- Foot of the hollow neck that carries a positioner's turning frame. Datum: the vertical turning axis.
- Below: a cast turntable, 430 across, bore 170. It can be threaded where needed, but its own screws, in recesses 20 wide, lie on a 360 circle.
- Above, joined for good: an octagonal tube, 384 across flats, wall 15.
- Tools reach it only from above, through an opening of 332 (x) × 116 (y) centred on the axis.
- Nine cables come up through a 90 bore below. Their guide stands on four M6 posts at (±58, ±24); an earth lug needs M8 at (72, 48).
- Loads: 46 kN down; 16.9 kN m tilt, reversing at every swap, and 21.6 at a drive's peak; 12.8 kN m twist, and 33 in a rare overrun.
- It must go back in the same place after service. 100 a year.

Access decides where the screws go. Twelve M20 stand at x ±106 and ±146, y 0 and ±42, so their 30 mm heads just pass the opening, and their threads stay inside the turntable's ring of heads. Their radii add up to 1.57 m: an overrun asks 33 / 1.57 = 21 kN of grip from each. At a friction of 0.15 that takes 140 kN of clamp, so the screws are grade 10.9, tightened to about 180 kN. Their bare heads would then press some 650 N/mm² on S235, which bears about 490: a hardened washer, 37 wide and 3 thick, goes under each. It is lowered near the opening's middle and slid into place. Two 16 mm dowels, at y 160 and y −150, stand behind that grip, and centre the neck. With both at 160, screws and dowels would also match half a turn round, and the neck could go back the wrong way. With one 10 mm further in, a turned neck goes onto the dowels only 10 mm off its place, where no screw finds its thread. The turntable's designer is asked to move the matching hole there from y −160 to y −150.

The narrow band is a compromise under tilt. A flange 25 mm thick spreads the pull from the screws out to the tube's wall.

It is plasma-cut from S235 with stock on its underside, welded to the neck, then faced. The octagon is 392 across flats, 4 mm outside the tube for the weld. A 4 mm fillet alone would be too weak there: the tilt pulls and presses the wall with 16.9 kN m / 0.113 m² (the area inside the wall's middle line) = 150 N/mm. In a throat of 2.8 mm that is a range of 107 N/mm² at every swap, where such a weld lasts two million swaps at about 36. So the tube's designer is asked for a 45° bevel round the outside of its foot, through the whole 15 mm wall, and the joint is welded through, which brings the range down to 20. The 100 mm bore clears the cables. The edges have no threads, for nothing in the product screws into them.

The part in build123d (millimetres):

```python
"""Neck flange."""

from collections import namedtuple
from functools import cache
from math import hypot, radians, tan
from build123d import *

NECK_FLANGE = 392
NECK_FLANGE_T = 25
NECK_BORE = 100
NECK_DOWEL_Y = (160, -150)  # unequal, so that the neck fits one way round; the turntable's holes must match
NECK_BOLT_X = (106, 146)
NECK_BOLT_Y = 42
GUIDE_BOLT = (58, 24)
PITCH = {3: 0.5, 4: 0.7, 5: 0.8, 6: 1, 8: 1.25, 10: 1.5, 12: 1.75, 16: 2, 20: 2.5}
CLEAR = {3: 3.4, 4: 4.5, 5: 5.5, 6: 6.6, 8: 9, 10: 11, 12: 13.5, 16: 17.5, 20: 22}


def corners(x, y, about=(0, 0)):
    return [(about[0] + a * x, about[1] + b * y) for a, b in ((1, 1), (-1, 1), (-1, -1), (1, -1))]


def clipped(width, height, along, up=None):
    """A rectangle with its corners clipped."""
    x, y, up = width / 2, height / 2, up or along
    return [(x, y - up), (x - along, y), (along - x, y), (-x, y - up), (-x, up - y), (along - x, -y), (x - along, -y), (x, up - y)]


def octagon(flats):
    return clipped(flats, flats, flats * (1 - tan(radians(22.5))) / 2)


def level(z):
    return Plane.XY.offset(z)


Holes = namedtuple("Holes", "kind face spots d depth through head pitch")


def plain(face, spots, d, depth, head=None):
    """Through holes; head is a counterbore (diameter, depth) or a countersink (diameter, None)."""
    return Holes("plain", face, list(spots), d, depth, True, head, None)


def tapped(face, spots, d, depth, through=False, pitch=None):
    return Holes("tap", face, list(spots), d, depth, through, None, pitch or PITCH[d])


def reamed(face, spots, d, depth, through=False):
    return Holes("ream", face, list(spots), d, depth, through, None, None)


def pilot_of(holes):
    """Diameter and full depth of the drill that opens a hole."""
    if holes.kind == "tap":
        return round(holes.d - holes.pitch + 0.01, 1), holes.depth + 2.5 * holes.pitch
    return (holes.d - 0.2, holes.depth + 1.5) if holes.kind == "ream" else (holes.d, holes.depth)


def drill(*patterns):
    """Takes patterns of holes out of the part being built."""
    for holes in patterns:
        r, (pilot, deep) = holes.d / 2, pilot_of(holes)
        form = [(0, 0), (r, 0), (r, -holes.depth)]
        if holes.head:
            wide, sunk = holes.head
            form[1:2] = [(wide / 2, 0), (wide / 2, -sunk), (r, -sunk)] if sunk else [(wide / 2, 0), (r, r - wide / 2)]
        if holes.through:
            form.append((0, -holes.depth))
        else:
            form[-1:] = [form[-1], (pilot / 2, -holes.depth), (pilot / 2, -deep)] if holes.kind == "tap" else [(r, -deep)]
            form.append((0, -deep - 0.3 * pilot))
        cutter = turned(form)
        with Locations(*seats(holes, sunk=False)):
            add(cutter, mode=Mode.SUBTRACT)


def seats(holes, lift=0, sunk=True):
    """Where the heads of the screws bear."""
    deep = holes.head[1] or 0 if holes.head and sunk else 0
    return [holes.face.location * Pos(x, y, lift - deep) for x, y in holes.spots]


def section(points, rounds=(), radius=0):
    """A polygon, with the corners named in rounds filleted."""
    with BuildSketch() as sketch:
        Polygon(*points, align=None)
        if rounds:
            fillet([v for v in sketch.vertices() if any(hypot(v.X - x, v.Y - y) < 0.01 for x, y in rounds)], radius)
    face = sketch.sketch.face()
    return face if face.normal_at().Z > 0 else -face


def turned(profile, rounds=(), radius=0):
    with BuildPart() as part:
        revolve(Plane.XZ * section(profile, rounds, radius), Axis.Z)
    return part.part


NECK_BOLTS = [(way * x, k * NECK_BOLT_Y) for way in (-1, 1) for x in NECK_BOLT_X for k in (-1, 0, 1)]
NECK_DOWELS = [(0, y) for y in NECK_DOWEL_Y]
GUIDE_BOLTS = corners(*GUIDE_BOLT)
NECK_EARTH = (72, 48)
NECK_FLANGE_HOLES = {
    "bolts": plain(level(NECK_FLANGE_T), NECK_BOLTS, CLEAR[20], NECK_FLANGE_T),  # a hardened washer, 37 x 3, goes under each head
    "dowels": reamed(level(NECK_FLANGE_T), NECK_DOWELS, 16, NECK_FLANGE_T, True),
    "guide": tapped(level(NECK_FLANGE_T), GUIDE_BOLTS, 6, 13),
    "earth": tapped(level(NECK_FLANGE_T), [NECK_EARTH], 8, 13)}


@cache
def make_neck_flange():
    with BuildPart() as part:
        with BuildSketch():
            Polygon(*octagon(NECK_FLANGE), align=None)
            Circle(NECK_BORE / 2, mode=Mode.SUBTRACT)
        extrude(amount=NECK_FLANGE_T)
        drill(*NECK_FLANGE_HOLES.values())
    return part.part


result = make_neck_flange()
```
